One upright bar distributes a phase, 400 A at 480 V, to the breakers of a switchboard; 1,000 a year. Heights are from its lower end. Five insulating supports hold it by M6 screws on its centreline at 31.75, 254, 666.75, 1,047.75 and 1,428.75 mm, in notches 50.8 mm wide. Copper straps land on its front, each with two M6 screws 9.5 mm either side of the centreline, at any 31.75 mm step from 15.9 to 1,476.4 mm. Nobody can reach behind it to hold a nut for them. At 714.4 and 746.1 mm a connector is bolted to its back with two M10 bolts instead. UL 891 allows 1.55 A/mm² in copper and 1.16 in aluminium without a heating test, and cost matters. A short circuit loads it sideways with 5.7 kN a metre.

The notches settle the width at 50 mm, so thickness and metal are left to choose. Where two M6 holes lie abreast, 38 mm of width remains. Aluminium 10 mm thick gives 380 mm² and 1.05 A/mm². Copper would need 7 mm and weigh 2.3 times as much, so I take 6101-T6 and tin it for the joints.

The thickness also gives the strap screws 10 mm of thread, since they are tapped straight into the bar. There are 90 of these holes, at every step except the two that the connector's 11 mm holes occupy. The support holes fall halfway between steps and miss them all.

The fault force bends the bar edgewise. Over the longest span, 413 mm, that is 5.7 x 413² / 8 = 122 N m, or about 33 MPa at a drilled section. The bar is sawn from flat stock to 1,492 mm, drilled and tapped.

The part in CadQuery (millimetres):

```python
"""Phase bar C, about its middle, with y upward and its back on z = 0.
BUS_Z, SUPPORT_Z and JOINT_Z count from the switchboard's foot, 508 mm below the bar's lower end."""

import cadquery as cq

STEP = 31.75  # the 1.25 in grid of rails, bars and plates
TAP, CLEAR = 6, 7
CLEAR_10 = 11
BAR_W = 50
BAR_T = 10
PHASE_PITCH = 101.6
BUS_Z = (16 * STEP, 63 * STEP)
STRAP_HOLE_X = (92.1, 111.1)  # the inner one 3.625 in from phase B
SUPPORT_Z = [k * STEP for k in (17, 24, 37, 49, 61)]
JOINT_Z = 39 * STEP


def grid(low, high):
    """Heights of the fixing holes between two levels."""
    return [(k + 0.5) * STEP for k in range(round(low / STEP), round(high / STEP))]


SIDES = (-1, 1)

joint_heights = [JOINT_Z + s * STEP / 2 for s in SIDES]

middle = sum(BUS_Z) / 2
columns = [x - PHASE_PITCH for x in STRAP_HOLE_X]
pilots = [(x, z - middle) for x in columns for z in grid(*BUS_Z) if z not in joint_heights]

result = (
    cq.Workplane("XY")
    .box(BAR_W, BUS_Z[1] - BUS_Z[0], BAR_T, centered=(True, True, False))
    .faces(">Z")
    .workplane(origin=(0, 0, 0))
    .pushPoints(pilots)
    .hole(TAP)
    .pushPoints([(0, z - middle) for z in SUPPORT_Z])
    .hole(CLEAR)
    .pushPoints([(0, z - middle) for z in joint_heights])
    .hole(CLEAR_10)
)
```
